- Bearing for a slow hinge that lets a drive wheel follow the floor: ±1.9° of swing, many times an hour, in dust.
- Sits in a steel arm 20 mm thick with a 25 mm reamed bore.
- Turns on a zinc-plated steel pin, 19.9 mm diameter.
- On the arm's outer side a fixed steel lug faces it, 3.7 mm away. The two must not rub steel on steel.
- Load: 2.2 kN across the pin, 2 kN along it towards that lug.
- Sideways float of the hinge should stay under 1 mm either way from the middle.
- 160 a year; replaceable with a press.

Two loads ask for two surfaces: a sleeve for the pin and a flange for the thrust. One turned piece in phosphor bronze gives both, and it tolerates dust and small swings that never carry a full film of oil.

The sleeve is 25.07 mm outside, 0.07 mm tight in the arm, and runs its full 20 mm. The bore is 20 mm, so the pin has 0.1 mm of play, of which I expect half to remain after pressing. Over 23 mm of length, 2.2 kN is about 5 MPa.

The flange is 36 mm across and 3 mm thick. It leaves 0.7 mm to the fixed lug and takes 2 kN at roughly 3 MPa. The sleeve's far end is chamfered outside to start it in the bore.

The model, in CadQuery:

```python
"""Hinge bush."""

import cadquery as cq

PIN_D = 20
BUSH_D = 25
BUSH_FLANGE = (36, 3)
SWING_LUG_T = 20


def turned(profile):
    """Revolves points (radius, z) about Z."""
    return cq.Workplane("XZ").polyline(profile).close().revolve(360, (0, 0, 0), (0, 1, 0))


BUSH_R = BUSH_D / 2 + 0.035
BUSH_PROFILE = [(PIN_D / 2, -BUSH_FLANGE[1]), (BUSH_FLANGE[0] / 2, -BUSH_FLANGE[1]), (BUSH_FLANGE[0] / 2, 0), (BUSH_R, 0), (BUSH_R, SWING_LUG_T - 1),
                (BUSH_R - 0.5, SWING_LUG_T), (PIN_D / 2 + 0.5, SWING_LUG_T), (PIN_D / 2, SWING_LUG_T - 0.5)]

result = turned(BUSH_PROFILE)
```
